A forklift's fork head travels sideways along two level beams, one above the other. Design one beam, used for both. Zero is its middle.

- Its front is welded along a 25 mm frame plate 1,516 mm long and 590 mm high, which joins both beams. That plate is held only within 250 mm of the middle. It has a 40 mm hole in front of each of the rack's threads.
- On its back lies a hardened rack, 70 mm wide, with M12 threads at ±75, 285, 370, 535 and 700 mm and a 16 mm dowel hole in the middle. Teeth push along it with 27 kN.
- On the face toward the other beam lies an 8 mm wear strip with 9 mm holes at ±130, 450 and 670 mm, 3 mm off the middle toward the frame.
- The head, at up to 650 mm from the middle, pulls or pushes the beam fore and aft with up to 43 kN. It does so on a track, 25 mm deep and 45 mm high, that is welded along the face away from the other beam, flush with the back.
- Head, forks and pallet, about 2,200 kg, roll on the lower beam's wear strip and press it down with 22 kN.
- A plate closes each end, with two 11 mm holes 40 mm apart, fore and aft of the middle at half the beam's height.
- The front-to-back depth is 80 mm.

At the end of its travel the head bends the beam fore and aft: 43 kN × (650 − 250) mm = 17 kN m. A solid 80 × 80 mm bar, less a 13.5 mm screw hole, has 71 cm³ against that, so it would see about 240 MPa even without the frame plate's help. The weight does need that help: 22 kN × 400 mm = 8.8 kN m would add about 100 MPa in the bar alone, and take it past its yield. But the plate stands on edge, and 250 mm from the middle it is whole: 25 × 590² / 6 mm³ = 1,450 cm³, so the weight adds only 6 MPa there. S355, with a yield of 325 at this thickness, suits and welds well.

Solid bar also serves the fastenings. The rack is drawn on from the front by long M12 screws through ten plain holes, so its toothed side stays free of heads. A tube would need a sleeve round each of them. The 16 mm dowel hole in the middle fixes the rack lengthwise.

For the wear strip the bar has six blind M8 threads, 14 mm deep, and in each end two M10 threads, 24 mm deep.

The shop saws the bar to 1,516 mm and drills it; no face needs a profile. All hole patterns are symmetrical about the middle, so the same bar turned end for end serves above and below.

The model, in CadQuery:

```python
"""Traverse beam."""

import cadquery as cq

FRAME_X = 758
BEAM = 80
RACK_SCREWS = [s * x for s in (-1, 1) for x in (75, 285, 370, 535, 700)]
DOWEL = (16, 40)
STRIP_SCREWS = [(s * x, -3) for s in (-1, 1) for x in (130, 450, 670)]
END_SCREWS = (-20, 20)
CLEAR = {3: 3.4, 4: 4.5, 5: 5.5, 6: 6.6, 8: 9, 10: 11, 12: 13.5, 16: 17.5, 20: 22}  # ISO 273


def make_traverse_beam():
    """Along z; the rack lies on its +y face, the wear strip on its -x face."""
    beam = (
        cq.Workplane("XY")
        .box(BEAM, BEAM, 2 * FRAME_X)
        .copyWorkplane(cq.Workplane("XZ", origin=(0, -BEAM / 2, 0)))
        .pushPoints([(0, x) for x in RACK_SCREWS])
        .hole(CLEAR[12])
        .copyWorkplane(cq.Workplane("XZ", origin=(0, -BEAM / 2, 0)))
        .pushPoints([(0, 0)])
        .hole(DOWEL[0])
        .copyWorkplane(cq.Workplane("ZY", origin=(-BEAM / 2, 0, 0)))
        .pushPoints(STRIP_SCREWS)
        .hole(8, 14)
    )
    for end in ("<Z", ">Z"):
        beam = (
            beam.faces(end)
            .workplane(origin=(0, 0, 0))
            .pushPoints([(0, y) for y in END_SCREWS])
            .hole(10, 24)
        )
    return beam


result = make_traverse_beam()
```
